Between the vacuum duct of a window cleaning robot and its fan lies this lid, which closes the duct against 3 kPa and carries the fan, about 130 g, on rubber. With x/y from the fan's axis and z from the glass, the duct's rim is an oval at z 28, of 18.2 mm radius about ±25/0, under foam pressed to 1.4 mm; rubber grommets for a 5 mm hole in a 1.5 mm panel stand at ±38/±21, and the fan housing, a drum of 77 mm outside and 74 mm inside, stands on z 30.9 with thread-forming screws 2.2 x 6.5 at ±13/±40.5. The impeller's inlet, 25.4 mm across, turns in the lid's opening at up to 25,000 rpm; 30,000 lids a year.

The grommets fix the plate at 1.5 mm, and ABS is enough in the cool air before the fan. One moulding then joins duct, mounts and fan.

The opening is 26.3 mm, which leaves about 0.45 mm round the turning inlet. More would let air leak back, and less would risk a touch. That gap needs the housing well centred, so a ring 1.8 mm high stands inside the drum, with six small ribs that nearly fill the remaining play.

The outline follows the duct's oval and the drum, with arms only where the mounts and screws are. Four bosses hang below the housing's screws, outside the duct, and give the threads about 6 mm of depth. The underside is flat where the foam seals. The opening's upper edge is bevelled.

The model, in FreeCAD:

```python
"""Duct cover."""

import FreeCAD as App
import Part
from FreeCAD import Vector
from math import radians, tan

THIN = 1.5
DRAFT = 0.7
PILOT_S = 1.7
BOSS_S = 4.4
FOAM, SQUEEZE = 2, 0.6  # foam sheet, and how far it is pressed
DUCT_X, DUCT_R, DUCT_TOP, GASKET_W = 25, 18.2, 28, 4
DECK_Z = DUCT_TOP + FOAM - SQUEEZE
DECK_TOP, INLET_R, REGISTER_H = DECK_Z + THIN, 13.15, 1.8
MOUNTS = [(x, y) for x in (-38, 38) for y in (-21, 21)]
FAN_EARS = [(x, y) for x in (-13, 13) for y in (-40.5, 40.5)]
FAN_R = 38.5
GROMMET_D = 8
GROMMET_HOLE = 5


def around(shape, count, start=0):
    return [shape.rotated(Vector(0, 0, 0), Vector(0, 0, 1), start + 360 * k / count) for k in range(count)]


def peg(x, y, root, tip, d, draft=DRAFT):
    """A drafted boss or core pin along z, d across at its tip."""
    way = 1 if tip > root else -1
    height = abs(tip - root)
    return Part.makeCone(d / 2 + height * tan(radians(draft)), d / 2, height, Vector(x, y, root), Vector(0, 0, way))


def turned(points):
    """A ring turned about z from its (x, z) section."""
    corners = [Vector(x, 0, z) for x, z in points]
    face = Part.Face(Part.makePolygon(corners + corners[:1]))
    return face.revolve(Vector(0, 0, 0), Vector(0, 0, 1), 360)


def slot(start, end, d):
    """A deck-thick plate with round ends, d wide, centred on start and end."""
    a, b = Vector(start[0], start[1], DECK_Z), Vector(end[0], end[1], DECK_Z)
    along = (b - a).normalize() * (d / 2)
    side = Vector(-along.y, along.x, 0)
    outline = Part.Wire([
        Part.LineSegment(a - side, b - side).toShape(),
        Part.Arc(b - side, b + along, b + side).toShape(),
        Part.LineSegment(b + side, a + side).toShape(),
        Part.Arc(a + side, a - along, a - side).toShape(),
    ])
    return Part.Face(outline).extrude(Vector(0, 0, THIN))


def make_duct_cover():
    pilot, top = FAN_R - THIN - 0.35, DECK_TOP + REGISTER_H

    deck = Part.makeCylinder(FAN_R + 0.5, THIN, Vector(0, 0, DECK_Z))
    plates = [slot((-DUCT_X, 0), (DUCT_X, 0), 2 * DUCT_R + GASKET_W + 2)]
    for (x, y), d in [(at, GROMMET_D + 1.6) for at in MOUNTS] + [(at, BOSS_S + 2.6) for at in FAN_EARS]:
        plates.append(slot((0.7 * x, 0.7 * y), (x, y), d))
    deck = deck.multiFuse(plates).removeSplitter()

    holes = [Part.makeCylinder(INLET_R, THIN + 2, Vector(0, 0, DECK_Z - 1))]
    holes += [Part.makeCylinder(GROMMET_HOLE / 2, THIN + 2, Vector(x, y, DECK_Z - 1)) for x, y in MOUNTS]
    cover = deck.cut(holes)

    drum = turned([(pilot - 1.25, DECK_Z + 0.5), (pilot + 0.02, DECK_Z + 0.5), (pilot, top - 0.5), (pilot - 0.35, top), (pilot - 1.2, top)])
    cover = cover.fuse(drum).removeSplitter()
    ribs = around(peg(pilot - 0.18, 0, DECK_Z + 0.5, top - 0.6, 0.6, 10), 6)  # ribs that end 0.02 short of the drum centre the housing, and so the impeller's inlet in the opening
    bosses = [peg(x, y, DECK_Z + 0.5, DECK_TOP - 6.2, BOSS_S) for x, y in FAN_EARS]
    cover = cover.multiFuse(ribs + bosses).removeSplitter()

    cores = [peg(x, y, DECK_TOP + 1, DECK_TOP - 7, PILOT_S, 0.5) for x, y in FAN_EARS]
    cores.append(peg(0, 0, DECK_TOP + 0.1, DECK_TOP - 0.4, 2 * INLET_R - 0.2, 45))
    return cover.cut(cores).removeSplitter()


result = make_duct_cover()
Part.show(result)
```
